- A facing round one accessory socket on a robot's sloping nose. It takes the knocks of plugs and caps in place of the painted hatch, and can be replaced.
- Datum: top edge of the slope at the robot's centre line; x outward, y down the slope.
- Hatch: 3 mm sheet with M3 threads at (72, 18), (108, 18), (146, 18) and (146, 66), and a 20.5 mm hole at (108, 56).
- Socket: M20 body with a 28 mm flange. It clamps facing and hatch together with a nut from behind.
- A lamp hood stands inboard. Its foot runs from (48, 12) to (124, 139).
- The slope's outer edge runs from (182, 0) to (143, 180), and is bent there.
- Outdoors; 20 a year.

This is a flat wear piece, so it is laser-cut from 2 mm 5052 and powder coated black. It needs no bend.

Its outline follows the room on the slope. The inner edge slants beside the hood and stays about 6 mm clear of it at the nearest point. The outer edge turns in toward the bottom and keeps off the hatch's bend. All corners are rounded by 2 or 3 mm, since hands and cables pass here.

The socket's hole is 21 mm. It clears the M20 body, yet leaves the 28 mm flange a seat 3.5 mm wide all round. Four 3.4 mm holes take the screws along the top and the outer side. The lower tip has none; the socket's own nut also clamps the plate.

The model, in build123d:

```python
"""Socket plate. The origin is the brief's datum, but outward is -x here and down the slope is -y; the back lies on the hatch at z = 0."""

from typing import NamedTuple
from build123d import *

DECK_Z = 416
PAD_GAP = 4
HATCH_T = 3
HATCH_BROW = 290
HATCH_Z = DECK_Z + PAD_GAP + HATCH_T
CHIN_Y = 421
CHIN_Z = 300
HEADS = {
    "ISO4762": {3: (5.5, 3, 2.5), 4: (7, 4, 3), 5: (8.5, 5, 4), 6: (10, 6, 5), 8: (13, 8, 6), 10: (16, 10, 8)},
    "ISO7380": {3: (5.7, 1.65, 2), 4: (7.6, 2.2, 2.5), 5: (9.5, 2.75, 3), 6: (10.5, 3.3, 4), 8: (14, 4.4, 5), 10: (17.5, 5.5, 6)},
    "ISO10642": {4: (8.96, 2.48, 2.5), 5: (11.2, 3.1, 3), 6: (13.44, 3.72, 4), 8: (17.92, 4.96, 5), 10: (22.4, 6.2, 6)},
    "ISO4026": {3: (3, 0, 1.5), 5: (5, 0, 2.5), 6: (6, 0, 3), 8: (8, 0, 4)},
    "ISO4017": {12: (18, 7.5, 18)},
}
CAP, BUTTON, SUNK, GRUB, HEXAGON = HEADS
CLEARANCE = {3: 3.4, 4: 4.5, 5: 5.5, 6: 6.6, 8: 9, 10: 11, 12: 13.5}
BELOW = (Align.CENTER, Align.CENTER, Align.MAX)
CUT, HERE, BOTH = Mode.SUBTRACT, Location(), (1, -1)
X = Vector(1, 0, 0)


def facing(at, way, x=None):
    """A place whose z points along way."""
    return Location(Plane(origin=at, x_dir=x, z_dir=way))


def rounded(corners):
    """The face through (point, radius) corners."""
    face = Face(Wire.make_polygon([at for at, _ in corners]))
    for at, radius in corners:
        if radius:
            face = face.fillet_2d(radius, [face.vertices().sort_by_distance(at)[0]])
    return face


def outline(points):
    """A sketch face through corners (x, y) or (x, y, radius)."""
    if sum(a[0] * b[1] - b[0] * a[1] for a, b in zip(points, [*points[1:], points[0]])) < 0:
        points = points[::-1]
    return rounded([(Vector(*p[:2]), sum(p[2:])) for p in points])


def sided(side, points):
    return [(side * p[0], *p[1:]) for p in points]


def bore(places, d, depth, mode=CUT):
    """Round holes from each place down its -z."""
    with Locations(*places):
        Cylinder(d / 2, depth, align=BELOW, mode=mode)


class Screws(NamedTuple):
    """A set of screws: each place is the middle of a head's seat in its link, and frames are the links that have the set."""
    name: str
    kind: str
    d: int
    length: float
    grip: float
    places: list
    frames: list


def sunk_to(screws, depth, own):
    return [own.inverse() * at * Pos(0, 0, -depth) for at in screws.places]


def clear(screws, own=HERE, counterbore=0):
    """Clearance holes for a set of screws, in a piece that stands at own in their link."""
    head = HEADS[screws.kind][screws.d][0]
    bore(sunk_to(screws, 0, own), CLEARANCE[screws.d], screws.grip)
    if counterbore:
        bore(sunk_to(screws, -counterbore, own), head + 1, counterbore)
    if screws.kind == SUNK:
        with Locations(*sunk_to(screws, 0, own)):
            Cone(screws.d / 2, head / 2, (head - screws.d) / 2, align=BELOW, mode=CUT)


NOSE = facing((0, -HATCH_BROW, HATCH_Z), (0, CHIN_Z - HATCH_Z, CHIN_Y - HATCH_BROW), X)
SOCKETS = [NOSE * Pos(121, -92, 2), NOSE * Pos(-108, -56, 2)]
TERMINALS = NOSE * Pos(108, -33, 2)
EAR_T = 3
HULL = [HERE]
PANEL_SCREWS = Screws("Panel screw, thread lock", BUTTON, 3, 5, 2, [NOSE * Pos(i * x, y, 2) for i in BOTH for x, y in ((72, -18), (108, -18), (146, -18), (146, -66))], HULL)
TERMINAL_SCREWS = Screws("Terminal screw", BUTTON, 3, 8, EAR_T + 2, [TERMINALS * Pos(i * 38, 0, EAR_T) for i in BOTH], HULL)
side = -1

with BuildPart() as p:
    with BuildSketch():
        add(outline(sided(side, [(62, -12, 2), (153, -12, 3), (153, -74, 3), (140, -114, 3), (118, -114, 3), (88, -68, 3)])))
    extrude(amount=2)
    clear(PANEL_SCREWS, NOSE)
    bore([NOSE.inverse() * at for at in SOCKETS], 21, 2)
    if side > 0:
        clear(TERMINAL_SCREWS, NOSE)
        bore([NOSE.inverse() * TERMINALS], 11, 2)

result = p.part
```
